- Takes up the play in a small dovetail slide that sets a coating die's height, and clamps the slide once it is set.
- It lies in a channel between the base's flank and the moving tongue's flank. Both lean 60° to the base's front face and are parallel, 3.75 mm apart measured across the slide's width.
- Datum: the channel's lower end, at its mouth. The channel is 7 mm deep and 65 mm long, and plates close both ends.
- Three M3 screws come through the base's side, 23, 35.5 and 48 mm up and 3.5 mm deep. They point straight across the width. The outer two set the play, the middle one locks.
- The tongue is hard-anodised aluminium, 38 mm long, and travels from 0.8 to 63.8 mm up.
- A blocked die tips the tongue with 140 N x 49 mm = 6.9 N·m.
- Greased; solvent vapour.
- Yearly need: 150.

The strip has to follow the tongue's flank along the whole travel, so it is 64.5 mm long, with 0.5 mm of play between the end plates. Its section is a parallelogram with 60° flanks, 3.5 mm across the width. That leaves 0.25 mm for adjustment. It is 6.6 mm deep, 0.2 mm clear of the channel's mouth and floor, so only the flanks touch.

The screws meet the leaning flank 30° off square. On a plain face their tips would slide down the slope and push the strip sideways. Each therefore gets a flat seat, 3.2 mm across and about 1 mm deep at its centre, square to the screw. The seats also stop the strip from creeping along with the tongue.

Brass slides well on the anodised tongue and is the softer of the two, so the wear falls on the piece that the screws can readjust. It is sawn from bevelled strip, which leaves only the three seats to machine.

CAD program (CadQuery, mm):

```python
"""Gib. Its lower end, z = 0, stands at the channel's lower end. The channel's mouth lies at x = -13 and its floor at x = -6; y = 0 is the middle of the dovetail."""

import math
import cadquery as cq

SLIDE_H = 65
SLIDE_T = 13
DOVETAIL_NECK = 20
DOVETAIL_DEPTH = 7
DOVETAIL_ANGLE = 60
GIB_W = 3.5
GIB_L = SLIDE_H - 0.5
GIB_SEAT_D = 3.2
FLARE = 1 / math.tan(math.radians(DOVETAIL_ANGLE))
GIB_SCREW_X, GIB_SCREWS_Z, GIB_SEAT_Y = DOVETAIL_DEPTH / 2 - SLIDE_T, (23, 48), -14.5
LOCK_Z = sum(GIB_SCREWS_Z) / 2
GIB_SEATS_Z = (*GIB_SCREWS_Z, LOCK_Z)


def flank(depth):
    """Half the dovetail's width, so far into the slide base."""
    return DOVETAIL_NECK / 2 + depth * FLARE


def gib_section():
    near, far = 0.2, DOVETAIL_DEPTH - 0.2
    return [(near - SLIDE_T, -flank(near) - GIB_W), (far - SLIDE_T, -flank(far) - GIB_W), (far - SLIDE_T, -flank(far)), (near - SLIDE_T, -flank(near))]


gib = cq.Workplane("XY").polyline(gib_section()).close().extrude(GIB_L)

# seats of the screws' tips
seats = (
    cq.Workplane("XZ", origin=(0, GIB_SEAT_Y, 0))
    .pushPoints([(GIB_SCREW_X, z) for z in GIB_SEATS_Z])
    .circle(GIB_SEAT_D / 2)
    .extrude(GIB_W)
)

result = gib.cut(seats)
```
